A glass code disc has to turn true with a motor shaft. The hub to be designed carries it.

- Datum: the disc's front face, with distances positive toward the shaft's end.
- Shaft: 6.99 mm, from a 9.6 mm shoulder at -2.5 mm, ending at 11.7 mm, with a flat 3 mm from the axis over its last 7 mm.
- Disc: 32 mm across, 1 mm thick, 14.1 mm bore, bonded on; 2,000 lines at radius 13.5 mm.
- The disc's height is set on a shim, so the hub must slide 0.5 mm either way before it is locked.
- In front of the disc a fixed tower begins 9.6 mm from the axis.
- Behind it a circuit board with a 15.5 mm bore lies from 3.7 to 5.3 mm. The lock must stay reachable with the board in place.
- Up to 4,500 rpm, about 95 °C.
- 10,000 a year.

One line on the disc is only 2π × 13.5 / 2,000 = 0.042 mm wide, dark and clear together, so the bore and the disc's seat must share an axis. Both are turned in one holding. Aluminium 6061 cuts cleanly and adds little inertia.

The bore is 7 mm, a 0.01 mm slip on the shaft, which lets the hub slide on its shim without rocking. The disc sits on a 14 mm boss against a flange 18 mm across and 2 mm thick. The flange clears the tower by 0.6 mm. On the boss the disc's 14.1 mm bore can still sit 0.05 mm off centre, more than a whole line, so a jig must centre the disc's track on the hub's bore while the bond sets.

The boss runs on through the board's bore with 0.75 mm of clearance, to a total length of 13 mm. That brings an M3 set-screw hole out to 7.7 mm behind the disc's front face, where a key can reach it above the board. The screw lands on the shaft's flat, which has room for the 0.5 mm of adjustment each way.

The model, in CadQuery:

```python
"""Encoder hub. z = 0 is the flange's front face, 2 mm in front of the disc's front face; +z points to the shaft's end."""

import cadquery as cq

BREAK = 0.3
CODE_HUB_BORE = 7
CODE_HUB_D = 14
CODE_HUB_L = 13
CODE_FLANGE_D = 18
CODE_FLANGE_T = 2
SET_SCREW_Z = 9.7

CODE_HUB_PROFILE = [  # from the rear end to the disc's seat and over the flange
    (CODE_HUB_D / 2 - BREAK, CODE_HUB_L), (CODE_HUB_D / 2, CODE_HUB_L - BREAK), (CODE_HUB_D / 2, CODE_FLANGE_T),
    (CODE_FLANGE_D / 2, CODE_FLANGE_T), (CODE_FLANGE_D / 2, 0)]

bore = CODE_HUB_BORE / 2
set_screw = cq.Workplane("YZ").center(0, SET_SCREW_Z).circle(3 / 2).extrude(CODE_HUB_D)
hub = (
    cq.Workplane("XZ")
    .polyline([*CODE_HUB_PROFILE, (bore + BREAK, 0), (bore, BREAK), (bore, CODE_HUB_L - BREAK), (bore + BREAK, CODE_HUB_L)])
    .close()
    .revolve(360, (0, 0, 0), (0, 1, 0))
    .cut(set_screw)
)

result = hub
```
